In a conveyor's drive, a small roller presses on the slack side of a toothed belt. It turns on an M6 bolt, which a fitter shifts by up to 6 mm along a slot and then clamps. Please design the piece that stands between the slotted plate and the roller's first bearing.

From the plate's face outward:

- The slot is 6.6 mm wide.
- The roller's end is at 5 mm, and it turns.
- The bearing's near face is at 6.5 mm, inside the roller. Its inner ring is 6 mm in bore and 10.2 mm outside and stands still; its outer ring is 19 mm and turns.
- The belt's middle is at 13.5 mm, where it pushes across the bolt with 30 N.

The setting must not creep over two shifts a day. Dry indoor use, 2,000 a year.

Two different faces are needed on one short sleeve: a small one for the bearing and a broad one for the slot. I turn it from free-cutting steel bar in a single chucking, which keeps both faces square to the bore.

The 10 mm neck bears on the still inner ring only. The foot is 16 mm across, so it rests on 4.7 mm of plate at each side of the slot; the neck's diameter carried down would leave 1.7 mm. The foot is 3.5 mm high and stays 1.5 mm from the turning roller. The full length of 6.5 mm puts the roller in line with the belt.

Friction holds the setting. At a coefficient of 0.15, 30 N asks for 200 N of clamping. Tipping asks for less: 30 N at 13.5 mm, over the 7.3 mm at which the foot's rim crosses the slot's edges, is 55 N. An M6 bolt gives far more than either. The bore is 6.2 mm, and the piece is zinc plated.

CAD program (CadQuery, mm):

```python
"""Tensioner spacer."""

import cadquery as cq

EDGE = 0.5
TENSIONER_SPACER, SPACER_BORE, SPACER_NECK, SPACER_FOOT = 6.5, 6.2, 10, (16, 3.5)


def turned(profile):
    """Revolves (radius, z) points about z."""
    return cq.Workplane("XZ").polyline(profile).close().revolve(360, (0, 0, 0), (0, 1, 0))


def spacer_profile():
    """From the neck, which bears on the inner ring only, to the foot that grips the mount plate."""
    neck, foot, height = SPACER_NECK / 2, SPACER_FOOT[0] / 2, SPACER_FOOT[1]
    return [(neck - 0.2, TENSIONER_SPACER), (neck, TENSIONER_SPACER - 0.2), (neck, height), (foot - EDGE, height), (foot, height - EDGE)]


result = turned([(SPACER_BORE / 2, TENSIONER_SPACER), *spacer_profile(), (SPACER_FOOT[0] / 2, 0), (SPACER_BORE / 2, 0)])
```
